At the tail of a driverless truck a safety laser scanner stands outside the steel skirt, where boots and dropped goods can hit it. It needs a roof.

- The skirt's outer face is a bow of 880 mm radius. The scanner's axis is 55 mm behind its rearmost point.
- The scanner is 100 mm in diameter and 82 mm high. It looks out between 38 and 75 mm above its seat, through 275°. The skirt itself leaves about 220° of that free, and nothing else may stand in that band.
- The roof's underside is to be 85 mm above the seat.
- A soft bumper runs round the scanner's foot, its outer face 160 mm behind the skirt. It must touch an obstacle before the roof does.
- Load: 1,000 N at the outer edge, from a person's foot.
- The skirt is weldable steel. 200 are needed a year.

Nothing may stand beside the scanner, so the roof has to hang from the skirt alone. A flat 8 mm plate of S355, laser-cut and welded along the bow, does that without a bracket.

Its inner edge follows the 880 mm radius, so the seam closes without fitting. The plate reaches 110 mm out, 5 mm past the scanner and 50 mm short of the bumper's face.

In plan it tapers from about 205 mm at the skirt to 100 at the outer end. The wide root is where the foot load bends it: 1,000 N × 110 mm on 205 × 8² / 6 = 2,190 mm³ gives 50 MPa. The outer corners are rounded to 40 mm, which still covers the scanner's round case and leaves no point to catch a leg.

The laser leaves the cut edges sharp, and they lie open to shins and to the hand that wipes the scanner. All but the welded one are therefore broken by 0.25 mm, above and below, with a flap disc before the plate is welded on.

The model, in CadQuery:

```python
"""Scanner shelf, the roof over the scanner. X runs forward, with the skirt's rearmost point at x = -1680; z = 0 is the roof's underside, 85 mm above the scanner's seat."""

import math
import cadquery as cq

HALF = 650
REAR_X, REAR_ANGLE, REAR_FLAT, CORNER_R = -1680, 42, 20, 140  # the bow of the rear
REAR_SIN, REAR_COS = math.sin(math.radians(REAR_ANGLE)), math.cos(math.radians(REAR_ANGLE))
REAR_R = (HALF - REAR_FLAT * REAR_COS - CORNER_R * (1 - REAR_SIN)) / REAR_SIN
SCANNER_X = -1735
SHELF_T = 8
EDGE_BREAK = 0.25  # cut edges that lie open to the hand are dressed before welding
NOSE_X = SCANNER_X - 55


def nose():
    """The shelf's outline seen from above, from 20 mm inside the skirt on."""
    return cq.Workplane("XY").polyline(
        [(REAR_X + 20, -110), (REAR_X + 20, 110), (NOSE_X, 50), (NOSE_X, -50)]
    ).close()


body = cq.Workplane("XY").center(REAR_X + REAR_R, 0).circle(REAR_R).extrude(SHELF_T)

shelf = nose().extrude(SHELF_T).edges("|Z and <X").fillet(40).cut(body)
# all but the welded edge, which lies foremost
shelf = shelf.faces("|Z").edges("not >X").chamfer(EDGE_BREAK)

result = shelf
```
